- Job: at each end of a cross bar behind a driving robot's stand, it carries the pivot of a brace and holds the bar centred between two cheeks.
- Datum: the brace's outer face, on the pivot axis.
- Inboard: the brace, 7.94 mm thick with a 12.3 mm hole, then the bar's end with a seat 12.1 mm across and 5.5 mm deep.
- Outboard: the cheek's flat inner face, 44.6 mm away.
- An M8 screw runs along the axis from the cheek into the bar.
- The brace pushes across the axis with up to 300 N. It turns a few degrees when the stand is reset.
- Dry van cabin. 10 a year.

One turned piece can do both jobs, pivot and distance. The 12 mm spigot passes through the brace with 0.3 mm of play and reaches 5 mm into the bar's seat. It stops 0.5 mm short of the bottom, so the shoulder clamps the brace and the spigot never bottoms. Clamped like this the brace does not turn freely: ease the M8 screws at both ends before the stand is reset, and tighten them again after. On 12 × 7.94 mm the brace presses with only 3 MPa.

The body keeps the skin of 15.875 mm bright 6061 bar, so only the spigot, bore and ends are cut. Its length is the 44.6 mm gap. Taken as a cantilever from the cheek to the brace's middle, 300 N × 48.6 mm is 14.6 Nm, about 65 MPa at the chamfered end. The M8 screw through the 8.5 mm bore keeps that face shut. A small chamfer leads the spigot into the bar.

CAD program (FreeCAD, mm):

```python
"""Back spacer."""

import FreeCAD as App
import Part
from FreeCAD import Vector

PLATE_8 = 7.94
PLATE_10 = 9.53
LEAD_IN = 0.4
SHAFT_LEAD_IN = 1
SIDE_Y = 205  # outer faces of the side plates
SIDE_IN = SIDE_Y - PLATE_10
SPACER_D = 15.875
SPACER_SPIGOT = (12, 5)
CHEEK_IN = SIDE_IN - PLATE_8
UPRIGHT_Y = 135


def lead_in(part, d, z, by=LEAD_IN):
    """Chamfers the round edge of that diameter at that height."""
    edges = [e for e in part.Edges if isinstance(e.Curve, Part.Circle)
             and abs(2 * e.Curve.Radius - d) < 0.01 and abs(e.Curve.Center.z - z) < 0.01]
    return part.makeChamfer(by, edges)


def make_back_spacer():
    spigot, tip, long = SPACER_SPIGOT[0], -PLATE_8 - SPACER_SPIGOT[1], CHEEK_IN - UPRIGHT_Y - PLATE_8
    spacer = Part.makeCylinder(SPACER_D / 2, long)
    spacer = spacer.fuse(Part.makeCylinder(spigot / 2, -tip, Vector(0, 0, tip))).removeSplitter()
    spacer = lead_in(spacer, spigot, tip)
    spacer = lead_in(spacer, SPACER_D, long, SHAFT_LEAD_IN)
    bore = Part.makeCylinder(8.5 / 2, long - tip + 2, Vector(0, 0, tip - 1))
    return spacer.cut(bore)


result = make_back_spacer()
Part.show(result)
```
